The front wheel of a rubber track must slide fore and aft to tension it. This part carries the wheel in the track frame.

Datum: wheel axis; y runs rearward, z up.

- Frame plates stand 41 mm apart on either side. Each has a slot for the wheel's bearing housing, 64 mm high about the axis, open at the plate's front end at y = 2 and closed at y = 97.
- A guide plate lies below at z = -40.5, from y = 2 to 152. Two stops lie above at z = 40.5, at y = 22 and 107.
- The wheel's bearing housing, 60 mm outside, crosses the part on the datum axis and is welded in.
- A thrust plate is welded on at y = 147. The tensioner's spring pushes it forward, 82 mm above the axis.
- The track pulls the wheel rearward with up to 8.6 kN, at the drive's peak torque.
- Travel: 12 mm on the spring, and 65 mm to take the track off.
- Ahead of the axis, the track's guide horns leave a radius of 103 mm free.

Mud and water are constant. 300 a year.

A guided channel 41 mm wide and 81 mm high suits standard 40 x 80 mm rectangular tube, with 0.5 mm of play on every side. So the slide is a sawn length of S355 tube with a 4 mm wall and one machined cross hole.

Spring and track act 82 mm apart in height, which bends the slide with 8.6 x 82 = 705 Nm. With the direct push, the full tube section sees about 50 MPa, so the wall needs no reinforcement.

The cross hole is 60.2 mm and leaves 9.9 mm of the tube's height above and below it. The welded-in housing closes this gap. Ahead of the axis the tube runs on for 45 mm, which leaves 15 mm of material in front of the hole for the weld. The total length is 192 mm.

The housing must not be welded all round. The slots in the frame plates leave only 2 mm above and below it, and the plates stand 0.5 mm from the tube, so a 4 mm fillet there would jam the slide. Nor is there room behind it: with the wheel 65 mm back, the housing reaches y = 95, and the slots end at y = 97. On each side of the tube the fillet is laid in front of the housing only, up to 60° above and below the horizontal. There it reaches 34 x sin 60° = 29 mm from the axis in height, and clears the slot's edge at 32 mm. These two welds, 63 mm long each, carry the 8.6 kN with about 24 MPa.

The model, in FreeCAD:

```python
"""Tension slide."""

import FreeCAD as App
import Part
from FreeCAD import Vector

wheel_y = 562
housing_d = 60
slide_size = (40, 80)
slide_front = -607
slide_rear = -415
tube_wall = 4
tube_r = 8


def rounded_bar(w, h, r):
    """A bar along y, from the slide's front to its rear."""
    bar = Part.makeBox(w, slide_rear - slide_front, h, Vector(-w / 2, slide_front + wheel_y, -h / 2))
    return bar.makeFillet(r, [e for e in bar.Edges if e.BoundBox.YLength > 1])


def make_tension_slide():
    """The front wheel's axis is its x axis."""
    w, h = slide_size
    tube = rounded_bar(w, h, tube_r).cut(rounded_bar(w - 2 * tube_wall, h - 2 * tube_wall, tube_r - tube_wall))
    housing = Part.makeCylinder((housing_d + 0.2) / 2, 2 * w, Vector(-w, 0, 0), Vector(1, 0, 0))
    return tube.cut(housing)


result = make_tension_slide()
Part.show(result)
```
